- Covers one end of a motor's stator stack, so that the coils' end turns touch no iron and stay in place.
- Datum: motor axis and the stack's end face.
- Twelve poles, 30° apart and 8 mm wide, run from 36 to 47.8 mm from the axis.
- Slot liners, 0.5 mm thick, stand 3 mm out of the stack along both flanks of each pole, 8 mm apart. They also follow the slots' bottoms, out to 48.5 mm from the axis, and the backs of the pole shoes, from 36 mm. Wedges pushed in after winding lie on them there and stand out as far.
- Coils of 1.12 mm wire are needle-wound tight over the part. They lie 37 to 47.3 mm from the axis, and their end turns are 4.3 mm thick.
- The needle passes between neighbouring poles.
- Room: 10.2 mm high, outside a diameter of 68.4 mm and inside one of 100.5 mm at the stack, narrowing to 99.6 mm at full height. At the motor's rear end, a rubber bush for the winding's leads reaches in to 49 mm from the axis and leaves 9.6 mm of height under it.
- 325 V; copper at about 95 °C; varnished with the winding.
- 6,000 a year, two to a motor.

Tight wire, 325 V and warm copper suggest a stiff, flame-retardant plastic: PA6-GF30 V0, moulded in one piece.

An arm lies on each pole. At 7.9 mm it drops between the liners with 0.05 mm a side. But the liners stand 0.55 mm proud of that width on each side: over a plain arm with R1 upper edges, tight wire would first bend by about 50° over a liner's edge and could crush or tear it. So the arm widens to 9 mm, flush with the liners' outer faces, from 3.3 mm above the stack upward. These ledges clear the liners' ends by 0.3 mm, of which a stack that is one 0.5 mm sheet short takes 0.25 mm. The arm is 4 mm high, and its R0.7 upper edges start at the ledges, so the wire runs straight past the liners' ends before it bends.

The end turns reach 8.3 mm above the stack. An outer ring and twelve inner guards, both 9.5 mm high, keep them from sliding off either way. Guards 13 mm wide leave at least 5.4 mm between them for the needle.

Ring and guards are about 1.2 mm thick level with the ledges, and the arms are hollow from below to match. The mould parts at that level, since parted at the face on the stack it couldn't release the ledges. From there the ring and guards have 0.7° of draft both up and down. Tight wire lies against the ledges' edges, so no flash may stand there.

The part in FreeCAD (millimetres):

```python
"""End insulator. Lies on the stack's end with a hollow arm between each two liners' cuffs, and carries the end turns between two walls"""

import FreeCAD as App
import Part
from FreeCAD import Vector
from math import cos, radians, sin, tan

ROOT_R = 0.5
POLES = 12
POLE_W = 8
SHOE_BACK = 36
LINER_T = 0.5
CUFF = 3  # liners and wedges stand out of the stack, for 3.5 mm of creepage
LEDGE_H = CUFF + 0.3  # from here up the arms cover the liners' ends, also on a stack that is a sheet short
INSULATOR_D, INSULATOR_H, INSULATOR_WALL, INSULATOR_PLAY, GUARD_W, ARM_R = 99.5, 9.5, 1.2, 0.05, 13, 0.7
ARM_H, INSULATOR_DRAFT = LEDGE_H + ARM_R, 0.7


def slope(angle):
    return tan(radians(angle))


def section(corners):
    """A half section (radius, z) to revolve about z."""
    points = [Vector(x, 0, z) for x, z in corners]
    return Part.Face(Part.makePolygon([*points, points[0]]))


r, half, guard, wall = INSULATOR_D / 2, POLE_W / 2 - INSULATOR_PLAY, SHOE_BACK - INSULATOR_PLAY, INSULATOR_WALL
top, inner = POLE_W / 2 + LINER_T, r - wall + INSULATOR_PLAY
# The mould parts level with the ledges; ring and guards are drafted both ways from there
foot_lean, lean = slope(INSULATOR_DRAFT) * LEDGE_H, slope(INSULATOR_DRAFT) * (INSULATOR_H - LEDGE_H)


def arm(side, radius, u):
    """The section of an arm or of its hollow at x = u, from the points (y, z) of one side up to where its top rounding starts."""
    right = [Vector(u, y, z) for y, z in side]
    left = [Vector(u, -y, z) for y, z in reversed(side)]
    y, z = side[-1][0] - radius, side[-1][1]  # centre of the rounding
    dy, dz = radius * cos(radians(45)), radius * sin(radians(45))
    crown = [Vector(u, y, z + radius), Vector(u, -y, z + radius)]
    edges = [
        *Part.makePolygon(right).Edges,
        Part.Arc(right[-1], Vector(u, y + dy, z + dz), crown[0]).toShape(),
        Part.makeLine(crown[0], crown[1]),
        Part.Arc(crown[1], Vector(u, -y - dy, z + dz), left[0]).toShape(),
        *Part.makePolygon([*left, right[0]]).Edges,
    ]
    return Part.Face(Part.Wire(edges))


def guard_outline(inset, z):
    """The outline of a guard at height z, drawn in by its draft."""
    x1, x2, y = guard - wall + inset, guard - inset, GUARD_W / 2 - inset
    return Part.makePolygon([Vector(x1, -y, z), Vector(x2, -y, z), Vector(x2, y, z), Vector(x1, y, z), Vector(x1, -y, z)])


pole = arm([(half, 0), (half, LEDGE_H), (top, LEDGE_H)], ARM_R, guard - wall / 2).extrude(Vector(r - guard, 0, 0))
pole = pole.fuse(Part.makeLoft([guard_outline(foot_lean, 0), guard_outline(0, LEDGE_H), guard_outline(lean, INSULATOR_H)], True, True))
hollow = arm([(half - wall, 0), (half - wall, ARM_H - wall - ROOT_R)], ROOT_R, guard)
pole = pole.cut(hollow.extrude(Vector(r - wall - 0.2 - guard, 0, 0)))

insulator = section([(inner + foot_lean, 0), (r - foot_lean, 0), (r, LEDGE_H), (r - lean, INSULATOR_H), (inner + lean, INSULATOR_H), (inner, LEDGE_H)])
insulator = insulator.revolve(Vector(0, 0, 0), Vector(0, 0, 1), 360)
poles = [pole.rotated(Vector(0, 0, 0), Vector(0, 0, 1), i * 360 / POLES) for i in range(POLES)]
insulator = insulator.multiFuse(poles).removeSplitter()

result = insulator
Part.show(result)
```
